Design the cap that closes the rod end of a steering cylinder, guides and seals its 12 mm rod, and lets the oil in.

Datum is the barrel's end face. Inward from it the barrel has an M29 × 1 thread for 8 mm, then a cone, then a 26 mm H8 bore from 11 mm on. The piston, 25.6 mm across, must stop 16 mm inside and start again from there under oil pressure.

The cap houses these:
- a bush 15.05 mm outside and 6 mm long, pressed in from inside
- a snap-in rod seal, 12 × 18 × 4
- a press-in wiper, 12 × 18 × 3.5
- an O-ring, 23.5 × 1.5, against the barrel

A tee with an R 1/4 taper stem screws in from the side. It must end up in line with the port of the cap at the other end, so that both face up.

Pressure is 50 bar, 75 bar at proof (3.1 kN on the cap). The outside stands in salty damp air. Quantity: 3,000 a year.

I turn it from 6061-T6 bar and anodise it black. The thread only holds. A 25.96 mm pilot beyond it centres the cap in the honed bore and carries the O-ring, so pilot, thread and bush seat are cut in one chucking.

Outward from the barrel's end face come the port at 10 mm, the bush from 17.5 mm, a rib that stops it, the seal's closed groove from 25 mm and the wiper's recess from 31.5 to 35 mm. Seal and wiper go in from outside, so no lip drags across the port.

The port is Rp 1/4 with a 15 mm spot face. It is drilled with both caps screwed home, which puts the ports in line but ties this cap to its barrel.

Oil runs along the rod in a 16 mm gallery. The inner end is dished to 23.5 mm, so at the stop oil acts on at least 321 mm² of piston, 1.6 kN at 50 bar. With a flat end it could be as little as 88 mm².

CAD program (CadQuery, mm):

```python
"""Front cap."""

import cadquery as cq

BORE = 26  # H8
JOINT_THREAD = 29
JOINT_L = 8
CAP_D, CAP_BEVEL, EDGE = 38, 4, 0.5
FRONT_CAP_L = 35
PORT_Z, PORT_FACE_D, PORT_FACE_X = 10, 15, 17.5
PORT_THREAD = 13.16
SPIGOT_L, SPIGOT_PLAY = 16, 0.04  # beyond its thread the spigot is a pilot that centres the cap in the honed bore
RELIEF_D, RELIEF_L = 27.5, 2
CAP_GROOVE_D = 23.6
CAP_GROOVE_Z = -14.5
DISH_D, DISH_L = 23.5, 1.5  # the piston lands on the rim only, so that the oil reaches its face
GALLERY_D = 16  # leads the oil along the rod into the barrel
BUSH_SEAT_D, BUSH_Z, BUSH_L, BUSH_LEAD = 15, 17.5, 6, 0.8  # H7; it starts beyond the port and ends at a rib that stops the bush
RIB_D, RIB_L, THROAT_D = 13, 1.5, 12.2  # the lands on both sides of the rod seal
SEAL_D = 18
SEAL_GROOVE_L = 4.5
WIPER_D = 18
WIPER_H = 3.5
RING_GROOVE_L = 2
THREAD_TIP = 0.8
SPIGOT_D = BORE - SPIGOT_PLAY
SEAL_Z = BUSH_Z + BUSH_L + RIB_L
WIPER_Z = FRONT_CAP_L - WIPER_H
CAP_OUTSIDE = [(SPIGOT_D - EDGE, -SPIGOT_L), (SPIGOT_D, EDGE - SPIGOT_L), (SPIGOT_D, -JOINT_L), (JOINT_THREAD - 2 * THREAD_TIP, -JOINT_L), (JOINT_THREAD, THREAD_TIP - JOINT_L),
               (JOINT_THREAD, 0), (CAP_D - 2 * EDGE, 0), (CAP_D, EDGE)]
CAP_INSIDE = [(DISH_D, -SPIGOT_L), (GALLERY_D, DISH_L - SPIGOT_L), (GALLERY_D, BUSH_Z - BUSH_LEAD), (BUSH_SEAT_D, BUSH_Z), (BUSH_SEAT_D, BUSH_Z + BUSH_L),
              (RIB_D, BUSH_Z + BUSH_L), (RIB_D, SEAL_Z), (SEAL_D, SEAL_Z), (SEAL_D, SEAL_Z + SEAL_GROOVE_L), (THROAT_D, SEAL_Z + SEAL_GROOVE_L)]
FRONT_RECESS = [(WIPER_D + EDGE, FRONT_CAP_L), (WIPER_D, FRONT_CAP_L - EDGE), (WIPER_D, WIPER_Z), (THROAT_D, WIPER_Z)]


def turned(*outline):
    """A solid of revolution about z, from its (diameter, z) corners."""
    return (
        cq.Workplane("XZ")
        .polyline([(d / 2, z) for d, z in outline])
        .close()
        .revolve(360, (0, 0, 0), (0, 1, 0))
    )


def solid_of(outline):
    """The same, closed to the axis at both ends."""
    return turned((0, outline[0][1]), *outline, (0, outline[-1][1]))


def ring(inside, outside, z, length):
    return turned((inside, z), (outside, z), (outside, z + length), (inside, z + length))


def cap_body(length):
    """What both caps share: the body, the threaded spigot with its pilot, and the port."""
    port = cq.Workplane("YZ", origin=(PORT_FACE_X, 0, PORT_Z))
    return (
        solid_of([*CAP_OUTSIDE, (CAP_D, length - CAP_BEVEL), (CAP_D - 2 * CAP_BEVEL, length)])
        .cut(ring(RELIEF_D, CAP_D, -RELIEF_L, RELIEF_L))
        .cut(ring(CAP_GROOVE_D, CAP_D, CAP_GROOVE_Z, RING_GROOVE_L))
        .cut(port.circle(PORT_FACE_D / 2).extrude(CAP_D))
        .cut(port.circle(PORT_THREAD / 2).extrude(-PORT_FACE_X))
    )


result = cap_body(FRONT_CAP_L).cut(solid_of(CAP_INSIDE + FRONT_RECESS[::-1]))
```
